Dirt enters a pool robot through this lid, and the filter bag comes out with it. Datum: the frame's ledge, z up, in mm. The pool's floor is at z -19.

- Frame: a rebate of 297.6 x 201.6, 5 deep. Above the ledge the walls stand at x ±147 and y ±99. Between x ±143 the long walls, 3.6 thick, end at the ledge, so the rebate is open there along y.
- Two latches, 22 wide and 8.8 high, slide 5.5 along x at the ends, into wall openings between z 2.75 and 9.3. A spring pushes each outward.
- Two rubber flaps, 140 x 42, each held by three 2.9 screws at 55 pitch, shut the inlets.
- Two wire hoops of 3 mm wire stand at (±132, ±81).
- The bag's hem has an elastic, 5 x 1.5. Its cloth lies flat at z 19.6.

Flow is 16 m³/h. Lifted out full, the lid carries about 100 N of water. It opens without tools; 20,000 a year.

ABS is tough enough to be dropped on tiles, and one injection moulding carries all the seats.

The 2.5 mm plate lies in the rebate with 0.3 mm a side at its ends and corners. Between x ±142.5 it is 205.2 mm wide and reaches under the long walls, so suction pulls it against the ledge and the walls' lower edges. Ribs 1.6 mm thick stiffen it against the water's weight when lifted.

Two inlets, 130 x 22 mm, lie diagonally opposite. Water enters at 4.4 l/s over 5,720 mm², or 0.8 m/s. Their mouths stand 11 mm above the ledge, so the flaps seat above settled grit.

A rim, 284 x 193 mm and 3.6 thick, rises to z 19, just under the cloth. A groove round it, 5 mm high and 1.5 deep, takes the hem's elastic.

Each end has a bay for a latch, open below to the fingers, with a boss on which the latch is hung and stopped. The hoops push into sockets 0.04 mm tighter than their wire.

The model, in build123d:

```python
"""Bottom lid. In this program the frame's ledge lies at z 19, and the pool's floor at z 0."""

import math
from build123d import *

rib = 2.2
draft, fine_draft, pin_draft = 1, 0.6, 0.55
boss_d = {2.9: 6.2, 3.5: 7.2, 4.2: 8.4}  # by the size of the thread-forming screw
pilot_d = {2.9: 2.3, 3.5: 2.8, 4.2: 3.3}
frame_x = 147
frame_y = 99
frame_wall = 3.6
lid_z, lid_t, lid_floor, lid_rim, lid_rim_z = 16.5, 2.5, (297, 201), (284, 193), 38
inlet_at, inlet_size, inlet_z = (55, 75), (130, 22), 30
flap_screw_y = 53
flap_pitch = 55
latch_boss_x = 133
latch_travel = 5.5
latch_w = 22
latch_z = (19, 28)
latch_tail_x = 109.5
hoop_x = 132
hoop_y = 81
hoop_z = (22, 114.5)
hoop_d = 3
hoop_foot_z = 36
hem_cord_t = 1.5
hem_groove_z = (31, 36)
lid_rim_t = 3.6


def slope(degrees):
    return math.tan(math.radians(degrees))


def outline(*points):
    """A face through the corners (x, y); a third number rounds that corner."""
    face = Face(Wire.make_polygon([p[:2] for p in points]))
    for x, y, r in (p for p in points if len(p) == 3 and p[2] > 0):
        face = face.fillet_2d(r, [face.vertices().sort_by_distance((x, y, 0))[0]])
    return face


def rect(w, l, r=0):
    return outline(*[(sx * w / 2, sy * l / 2, r) for sx, sy in ((1, 1), (-1, 1), (-1, -1), (1, -1))])


def between(*faces):
    return Solid.make_loft([f.outer_wire() for f in faces], ruled=True)


def slab(w, l, start, end, r=0, taper=0, at=(0, 0), plane=Plane.XY):
    """A block, w x l at start, that narrows by its taper toward end."""
    step = abs(end - start) * slope(taper)
    far = rect(w - 2 * step, l - 2 * step, r and max(r - step, 0.3))
    return between(plane * Pos(*at, start) * rect(w, l, r), plane * Pos(*at, end) * far)


def rod(d, start, end, taper=0, at=(0, 0), plane=Plane.XY):
    """A round pin, d across at start, that narrows by its taper toward end."""
    length = abs(end - start)
    base = Plane(plane.from_local_coords((*at, start)), x_dir=plane.x_dir, z_dir=plane.z_dir * (end - start))
    return Solid.make_cone(d / 2, d / 2 - length * slope(taper), length, base) if taper else Solid.make_cylinder(d / 2, length, base)


def pilot(d, mouth, end, at=(0, 0), plane=Plane.XY):
    """The cored hole for a thread-forming screw of size d."""
    return rod(pilot_d[d], mouth, end, pin_draft, at, plane)


def block(x, y, z):
    return Solid.make_box(abs(x[1] - x[0]), abs(y[1] - y[0]), abs(z[1] - z[0]), Plane((min(x), min(y), min(z))))


floor_z = lid_z + lid_t
flap_screws = [(inlet_at[0] + k * flap_pitch, flap_screw_y) for k in (-1, 0, 1)]
spring_x = latch_tail_x - latch_travel - 1
latch_bay = lambda grow: slab(60 + 2 * grow, latch_w + 0.6 + 2 * grow, latch_z[1] + grow, lid_z - 1, 2 + grow, -draft, (spring_x + 30, 0))


def lid_rim_body(grow, start, end):
    step = 2 * (grow - (start - floor_z) * slope(fine_draft))
    return slab(lid_rim[0] + step, lid_rim[1] + step, start, end, 2.2 + step / 2, fine_draft)


with BuildPart() as half:  # an inlet, a latch's housing, two sockets for a bag frame, and ribs
    add(slab(inlet_size[0] + 5, inlet_size[1] + 5, inlet_z, lid_z + 1, 4.5, -draft, inlet_at))
    add([rod(boss_d[2.9], inlet_z, lid_z + 1, -draft, at) for at in flap_screws])
    add([slab(rib - 0.4, 8.5, inlet_z, lid_z + 1, 0, -draft, (x, y + 6)) for x, y in flap_screws])
    add([rod(7.4, hoop_foot_z, lid_z + 1, -draft, (x, hoop_y)) for x in (-hoop_x, hoop_x)])
    add([slab(lid_rim[0] - 4, 1.6, floor_z + 8, lid_z + 1, 0, -draft, (0, 32)), slab(1.6, lid_rim[1] - 4, floor_z + 8, lid_z + 1, 0, -draft, (0, 0))])
    add(latch_bay(2.4) & slab(2 * frame_x - 0.8, lid_rim[1], lid_z + 1, lid_rim_z, 0, fine_draft))
with BuildPart() as lid:
    add([slab(*lid_floor, lid_z, floor_z, 6.3), block((-frame_x + 4.5, frame_x - 4.5), (-frame_y - frame_wall, frame_y + frame_wall), (lid_z, floor_z))])
    add(lid_rim_body(0, floor_z, lid_rim_z) - slab(lid_rim[0] - 2 * lid_rim_t, lid_rim[1] - 2 * lid_rim_t, floor_z, lid_rim_z, 1.2, -fine_draft))
    with PolarLocations(0, 2):
        add(half.part)
        add([slab(*inlet_size, inlet_z, lid_z - 1, 2, -draft, inlet_at), latch_bay(0)], mode=Mode.SUBTRACT)
        add([rod(7, latch_z[0] - 0.2, latch_z[1] + 1, -0.5, (latch_boss_x, 0)), rod(7, latch_z[1] + 1, latch_z[1] + 5.5, draft, (latch_boss_x, 0))])
        holes = [pilot(2.9, inlet_z, floor_z + 0.5, at) for at in flap_screws] + [rod(hoop_d - 0.04, hoop_foot_z, hoop_z[0] - 2, 0, (x, hoop_y)) for x in (-hoop_x, hoop_x)]
        add(holes + [pilot(3.5, latch_z[0] - 0.2, latch_z[1] + 3.6, (latch_boss_x, 0))], mode=Mode.SUBTRACT)
    add(lid_rim_body(1, *hem_groove_z) - lid_rim_body(-hem_cord_t, *hem_groove_z), mode=Mode.SUBTRACT)  # takes the elastic of the bag's hem

result = lid.part
```
